- Sits behind a robot's face: holds the face rim to the face shell and carries the electronics. 10,000 a year.
- Datum: rear face of the shell's ledge; depths backward, heights above the table, mm.
- Ledge: 2 thick, window 122.8 × 72.4 centred at 158.7.
- Rim: polycarbonate bosses, 4.4 wide, end at depth 0, 57.5 to each side at heights 137 and 175, for 2.2 screws. Their spacing may differ by 0.3.
- Display: 104.7 × 60.5; its back is 5.1 in front of the datum, centred at 153.5; it must not be touched in use.
- Camera: 7 square, back at 0, height 187.6. Microphone ducts, 5 wide, 27 either side.
- Boards at depth 6, 2.2 screws: main, 44 out at 133 and 177; microphone, 16 out at 190.
- Heat spreader at 11.9, screws 21 out at 156.5; presses on the main board, which has 5.2 holes there.
- Ribbons pass 51 left at 155, and on the middle at 182.6.
- Must survive a 0.8 m drop in the carton.

One plate can clamp the rim and carry the boards, which saves a second bracket. It is 128 × 71 × 2 mm, moulded in PC-ABS for the drop, and overlaps the ledge at both sides and along the top.

Rings on its front locate the rim's bosses. Rings and screw holes are slotted by 0.3 mm sideways, because the two plastics shrink differently and round seats could bind.

A rectangle of ribs, 82 × 40 mm, ends 0.5 mm short of the display. In use it touches nothing; in a drop it stops the display from bending far. A shallow pocket holds the camera, holes pass the microphone ducts, and slots pass the ribbons.

On the back, 4 mm posts carry the two boards. The spreader's posts are taller and go through the main board's holes. Each has a 6.4 mm shoulder under the board, so the spreader's pressure goes into the frame and does not bow the board. The screws of boards and spreader form their own threads in cored holes.

The model, in FreeCAD:

```python
"""Head frame. Clamps the rim to the face shell, backs the camera, and carries the boards.

The rear face of the ledge, depth 0, is at y = -36.5; y runs backward, and z is the height above the table."""

import math
import FreeCAD as App
import Part
from FreeCAD import Vector

Y, FORWARD = Vector(0, 1, 0), Vector(0, -1, 0)
SIDES = (1, -1)
DRAFT = 0.6
WALL = 2
BOSS, PILOT, CLEAR = 4.4, 1.7, 2.5  # for 2.2 screws


def corners(a, b, middle=0):
    return [(i * a, middle + j * b) for i in SIDES for j in SIDES]


def pair(a, b):
    return [(a, b), (-a, b)]


RIM_BACK = -38.5
SENSOR_Z, MIC_X = 187.6, 27
DISPLAY_Z = 153.5
FRAME, FRAME_Z, FRAME_Y, FRAME_SCREWS = (128, 71), 162.5, RIM_BACK + WALL, corners(57.5, 19, 156)
BOSS_SEAT, FRAME_SLOT = BOSS + 0.3, 0.3  # the frame's seats and screw holes are slotted by so much, since frame and rim shrink differently
BACKSTOP, BACKSTOP_RIB = (82, 40), 4.6  # ribs that stand 0.5 clear of the display
HEAD_BOARD_Y, MAIN_Z, MAIN_SCREWS = -30.5, 155, corners(44, 22)
MIC_Z, MIC_SCREW, CAMERA_W = 190, 16, 7
MODULE = (30, 30, 2.8)
MODULE_UP = 1.5
THERMAL_PAD = 2
SPREADER_SCREW = 21
RIBBON_X, RIBBON_Z = -51, 182.6  # slots for the display and camera ribbons
MAIN_BOARD = (96, 52, 1.6)


def slope(length, draft=DRAFT):
    return length * math.tan(math.radians(draft))


def peg(at, way, d, length, draft):
    """A boss or a core pin of diameter d at its start; it narrows by the draft, or widens if that is negative."""
    return Part.makeCone(d / 2, d / 2 - slope(length, draft), length, Vector(*at), way)


def pilot(at, way, d, length):
    """A cored hole in which a screw forms its thread."""
    return peg(at, way, d + 0.06, length, 0.53)


def backstop_block(width, height, less):
    """A drafted block on the frame's front, width by height at its root and smaller by less on each side at its tip."""
    a, b = width / 2, height / 2
    return Part.makeWedge(
        -a + less, FRAME_Y - BACKSTOP_RIB, DISPLAY_Z - b + less, DISPLAY_Z - b, -a,
        a - less, FRAME_Y, DISPLAY_Z + b - less, DISPLAY_Z + b, a)


def slot(x, z, width, height, depth, angle=0):
    """A slot of overall size width by height, from the frame's front face to the given depth along y."""
    r = height / 2
    c = width / 2 - r
    wire = Part.Wire([
        Part.Arc(Vector(c, 0, -r), Vector(c + r, 0, 0), Vector(c, 0, r)).toShape(),
        Part.LineSegment(Vector(c, 0, r), Vector(-c, 0, r)).toShape(),
        Part.Arc(Vector(-c, 0, r), Vector(-c - r, 0, 0), Vector(-c, 0, -r)).toShape(),
        Part.LineSegment(Vector(-c, 0, -r), Vector(c, 0, -r)).toShape(),
    ])
    solid = Part.Face(wire).extrude(Vector(0, depth, 0))
    return solid.rotated(Vector(0, 0, 0), Y, angle).translated(Vector(x, FRAME_Y, z))


SPREADER_Y = HEAD_BOARD_Y + MAIN_BOARD[2] + MODULE[2] + 0.75 * THERMAL_PAD
HEAD_POSTS = [(x, MAIN_Z + z) for x, z in MAIN_SCREWS] + pair(MIC_SCREW, MIC_Z)
SPREADER_POSTS = pair(SPREADER_SCREW, MAIN_Z + MODULE_UP)

back, (wide, high) = FRAME_Y + WALL, BACKSTOP

plate = Part.makeBox(FRAME[0], WALL, FRAME[1], Vector(-FRAME[0] / 2, FRAME_Y, FRAME_Z - FRAME[1] / 2))
plate = plate.makeFillet(11, [e for e in plate.Edges if e.BoundBox.YLength > WALL / 2])
holes = [slot(RIBBON_X, MAIN_Z, 20, 3, WALL, 90), slot(0, RIBBON_Z, 11, 2, WALL)]
holes += [Part.makeCylinder(2.55, WALL, Vector(x, FRAME_Y, z), Y) for x, z in pair(MIC_X, SENSOR_Z)]
holes += [slot(x, z, CLEAR + FRAME_SLOT, CLEAR, WALL) for x, z in FRAME_SCREWS]
plate = plate.cut(holes)

draft = slope(BACKSTOP_RIB)
ribs = backstop_block(wide + 1.5, high + 1.5, draft).cut(backstop_block(wide - 1.5, high - 1.5, -draft))

# pocket for the camera, and seats for the rim's bosses
w, h = CAMERA_W + 2.6, CAMERA_W + 1.4
pocket = Part.makeBox(w, 2, h, Vector(-w / 2, FRAME_Y - 2, SENSOR_Z + 0.6 - h / 2))
w, h = CAMERA_W + 0.2, CAMERA_W + 1.2
pocket = pocket.cut(Part.makeBox(w, 2, h, Vector(-w / 2, FRAME_Y - 2, SENSOR_Z - 0.5 - h / 2)))
seats = [
    Part.makeCylinder(3.5, 2, Vector(x, FRAME_Y, z), FORWARD).cut(slot(x, z, BOSS_SEAT + FRAME_SLOT, BOSS_SEAT, -2))
    for x, z in FRAME_SCREWS
]

posts = [(p, HEAD_BOARD_Y) for p in HEAD_POSTS] + [(p, SPREADER_Y) for p in SPREADER_POSTS]
bosses = [peg((x, y, z), FORWARD, BOSS, y - back, -1) for (x, z), y in posts]
bosses += [peg((x, HEAD_BOARD_Y, z), FORWARD, 6.4, HEAD_BOARD_Y - back, -1) for x, z in SPREADER_POSTS]  # these back the board where the thermal pad presses

frame = plate.multiFuse([ribs, pocket] + seats + bosses).removeSplitter()
frame = frame.cut([pilot((x, y, z), FORWARD, PILOT, y - FRAME_Y) for (x, z), y in posts])

result = frame.removeSplitter()
Part.show(result)
```
